Mounting plate for a mains speed control on a steel wall. Datum: knob axis, wall face z = 0, outward positive.

Wall: opening 46 x 68 mm (x by y), M4 nuts at x ±30.15.
Potentiometer, behind the plate: M7 bush, 7 mm long, clamped by a 2 mm nut in front; an anti-turn tab, 1.2 x 2.6 mm and 1.5 high, at x = 7.8.
Circuit board: front face at z = −16, holes at (−14.5, 25.5) and (14.5, −25.5) for 2.9 mm self-tapping screws from behind.
Front cover: a stiff shell that snaps on, with inner faces 41.2 mm from the axis and its ceiling at z = 7.2. Windows 4 mm wide, z = 1.5 to 3.1, lie at x ±34 in its upper and lower walls. M4 screw heads, 3.1 mm high, sit under it.

The part insulates 230 V and must not feed a flame. 2,000 a year.

Live parts sit directly behind this plate, so I mould it in PC V0: insulating, self-extinguishing and tough enough for snaps.

The plate is 82 mm square and 3 mm thick. It covers the wall opening with margin to seal on, fits inside the cover with 0.2 mm a side, and leaves 1.1 mm over the screw heads. The M7 bush passes a 7.2 mm hole with room for its nut, and a blind pocket takes the anti-turn tab.

The cover is stiff, so the plate has to give. Slits 1.4 mm wide free four fingers in its edges, 20 mm long and 3 mm wide. Each has a 0.8 mm barb, ramped towards the cover, 13 mm from its root. It bends by about 0.6 mm: 1.5 × 3 × 0.6 / 13² = 1.6% strain, which polycarbonate stands.

Two tapered posts, 16 mm long, set the board's distance. Their 2.3 mm pilot holes end at the plate, so no screw can come through to the front.

The model, in CadQuery:

```python
"""Control chassis."""

import cadquery as cq

BARB = 0.8
NOTCH_X = 34
NOTCH_W = 4
NOTCH_Z = 1.5
CHASSIS = 82
CHASSIS_T = 3
BOX_SCREWS = 60.3
BARB_Z, FINGER_L, FINGER_T, SLIT = NOTCH_Z + 0.2, 20, 3, 1.4
POST_D = 6.5
POSTS = ((14.5, 25.5), (-14.5, -25.5))
POT_H = 16
POT_TAB_X = 7.8
BUSH_D = 7
M4_CLEAR = 4.5
PILOT = 2.3
ON = (True, True, False)

chassis = (
    cq.Workplane("XY")
    .box(CHASSIS, CHASSIS, CHASSIS_T, centered=ON)
    .edges("|Z")
    .fillet(3)
    .faces(">Z")
    .workplane()
    .hole(BUSH_D + 0.2)
    .pushPoints([(-BOX_SCREWS / 2, 0), (BOX_SCREWS / 2, 0)])
    .hole(M4_CLEAR)
    .rarray(CHASSIS, CHASSIS - 2 * FINGER_T - SLIT, 2, 2)  # slits that free four snap fingers
    .slot2D(2 * FINGER_L, SLIT)
    .cutThruAll()
)

# pocket for the tab that keeps the potentiometer from turning
pocket = cq.Workplane("XY", origin=(POT_TAB_X, 0, 0)).box(1.6, 3, 1.8, centered=ON)
chassis = chassis.cut(pocket)

# barbs for the front cover
barbs = (
    cq.Workplane("YZ", origin=(NOTCH_X, 0, 0))
    .polyline([(CHASSIS / 2, BARB_Z), (CHASSIS / 2 + BARB, BARB_Z), (CHASSIS / 2, CHASSIS_T)])
    .close()
    .extrude(NOTCH_W / 2 - 0.3, both=True)
    .mirror("YZ", union=True)
    .mirror("XZ", union=True)
)
chassis = chassis.union(barbs)

post = cq.Solid.makeCone(POST_D / 2 - 0.3, POST_D / 2, POT_H)
pilot = cq.Solid.makeCone(PILOT / 2 + 0.08, PILOT / 2 - 0.08, POT_H)
for x, y in POSTS:
    place = cq.Vector(-x, y, -POT_H)
    chassis = chassis.union(cq.Workplane(obj=post.translate(place)))
    chassis = chassis.cut(cq.Workplane(obj=pilot.translate(place)))

result = chassis
```
